A microscope's focus shaft needs a bearing in each side of an aluminium box, two to a machine and 200 a year. The box has a 22 mm bore, and its side face is the datum. The stainless shaft is 7.97 mm across and turns by hand. Its collar, 18 mm across, pushes outward with up to 36 N against a face that must lie 8 mm inside the datum. Outside, a 40 mm knob begins 12.6 mm from the datum, and a spring washer 16 mm across fills the last 0.6 mm and brakes it. The bearing must stay put without screws, and it is in plain view.

Slow turning by hand needs no rolling bearing. Free-cutting brass runs well on stainless steel and can be journal, thrust face and visible boss at once.

The spigot is 22.06 mm in a 22 mm bore, and this press fit is the whole fastening. Its inner end is tapered to lead it in. A 32 mm flange seats on the box and so puts the thrust face exactly 8 mm inside. There the collar bears on a ring from 8.4 to 18 mm, about 199 mm², at 36/199 = 0.2 MPa.

Outside, the flange is 12 mm long, which leaves the washer its 0.6 mm. The 8 mm bore runs through all 20 mm, two and a half times its diameter, so the shaft hardly tilts within its 0.03 mm of play.

Spigot and bore are turned and reamed in one set-up, because any error between them would put the shaft askew. The visible part is satin chromed.

The part in OpenSCAD (millimetres):

```openscad
// Focus hub.

$fn = 96;

HUB_L = 12;
HUB_D = 22;
HUB_SPIGOT = 8;

seat = HUB_D + 0.06;

// A profile of (diameter, z), revolved about Z.
module turned(profile) {
    rotate_extrude()
        polygon([for (c = profile) [c[0] / 2, c[1]]]);
}

turned([
    [8, 0.2 - HUB_SPIGOT],
    [8.4, -HUB_SPIGOT],
    [HUB_D - 1, -HUB_SPIGOT],
    [seat, 1 - HUB_SPIGOT],
    [seat, 0],
    [32, 0],
    [32, HUB_L - 0.5],
    [31, HUB_L],
    [8, HUB_L]
]);
```
